- Lets the light of an LED out through a toy aircraft's belly and holds the LED in line.
- Datum: the belly's outer surface, z = 0, positive into the body, on the hole's axis.
- Hole: 5.0 mm, straight, through a boss whose inner end is 7 across at z 3.0.
- LED: 3.0 mm across and 5.2 long overall, with a flange 3.8 across and 1 thick at its back. It points down and out, and its wires leave inward.
- A circuit board lies at z 18; the LED's wires need several millimetres to bend under it.
- The lens goes in from inside the body and must not drop out.
- The belly can land on grit and stalks.
- 200,000 a year.

The window faces the ground, so it has to be clear and tough: moulded polycarbonate rather than the more brittle acrylic.

I shape it as a cup. The outside is 4.9 mm in the 5.0 mm hole, and the end is level with the belly, so nothing sticks out to catch. A flange 6.7 mm across and 1 mm thick rests on the boss's inner end. A knock from outside is taken by the glue; nothing can fall outward past the flange.

The window is 1.2 mm thick. Above it the bore narrows slightly from 3.16 to 3.10 mm and guides the 3 mm LED along its straight part. The LED's own flange sits on the cup's rim at z 6.6, which leaves its dome about 1.2 mm short of the window and over 10 mm behind it for the wires. The gate is on the flange, out of the light.

CAD program (CadQuery, mm):

```python
"""Lamp lens."""

import cadquery as cq

BELLY_Z = -19
WALL = 1.2
FLOOR_Z = BELLY_Z + WALL
CUP_D = 5
CUP_H = 6.6


def turned(points):
    """A solid of revolution from its half section, (r, z) about z."""
    return cq.Workplane("XZ").polyline(points).close().revolve(360, (0, 0, 0), (0, 1, 0))


r = CUP_D / 2 - 0.05
seat = FLOOR_Z + 1.8 - BELLY_Z
lens = turned([(0, 0), (r - 0.3, 0), (r, 0.3), (r, seat), (r + 0.9, seat), (r + 0.9, seat + 1), (r + 0.2, seat + 1), (r + 0.15, CUP_H), (1.58, CUP_H), (1.55, 2.2), (1.4, 2), (1.4, 1.2), (0, 1.2)])

result = lens
```
